Two upright guide frames on a wet-cutting machine need bars to join their uprights: one at the mast's top, and one at each end of the moving frame. The uprights are tubes, 50 mm wide in the frame's plane and 25 mm across it, and each frame is 330 mm wide outside. From the bar's middle, a rope sheave's fork hangs 25.5 mm to one side in the mast, and 13.5 mm to the other in the moving frame; either pulls down with up to 1,500 N. The third bar only takes the carriage's buffers. Rollers run on the uprights, whose faces can't be painted, and slurry runs over everything. The need is 900 a year.

One bar for all three places means one saw setting and one stock item. I use 50 × 25 × 1.2 mm tube in 304, the same outside as the uprights, so that a 45° mitre closes the corners without end caps where slurry could enter. The long side is 330 mm and the short one 230 mm.

The tube stands with its 50 mm depth in line with the rope's pull. Taken as simply supported over 280 mm between the uprights' centres, the bar sees 1,500 × 280 / 4 = 105 N m. Over about 2,250 mm³ that is 47 MPa, so the thin wall is enough.

The bar has no holes, because the sheave forks are welded to its face. It is TIG-welded to the uprights and polished with them, which suits tracks that can't be painted.

The part in CadQuery (millimetres):

```python
"""Cross bar."""

import cadquery as cq

FRAME_W = 330
TUBE_W, TUBE_D = 50, 25  # in and across the frames' plane
TUBE_WALL = 1.2
UPRIGHT_Y = (FRAME_W - TUBE_W) / 2


def rounded_bar(w, h, radius):
    return cq.Workplane("XY").rect(w, h).extrude(FRAME_W, both=True).edges("|Z").fillet(radius)


def tube(w, h, wall):
    return rounded_bar(w, h, wall + 0.5).cut(rounded_bar(w - 2 * wall, h - 2 * wall, 0.5))


# Both ends are mitred at 45 degrees, through the axis at UPRIGHT_Y
mitres = (
    cq.Workplane("YZ")
    .polyline(
        [
            (-TUBE_W, -UPRIGHT_Y + TUBE_W),
            (TUBE_W, -UPRIGHT_Y - TUBE_W),
            (TUBE_W, UPRIGHT_Y + TUBE_W),
            (-TUBE_W, UPRIGHT_Y - TUBE_W),
        ]
    )
    .close()
    .extrude(TUBE_D, both=True)
)

result = tube(TUBE_D, TUBE_W, TUBE_WALL).intersect(mitres)
```
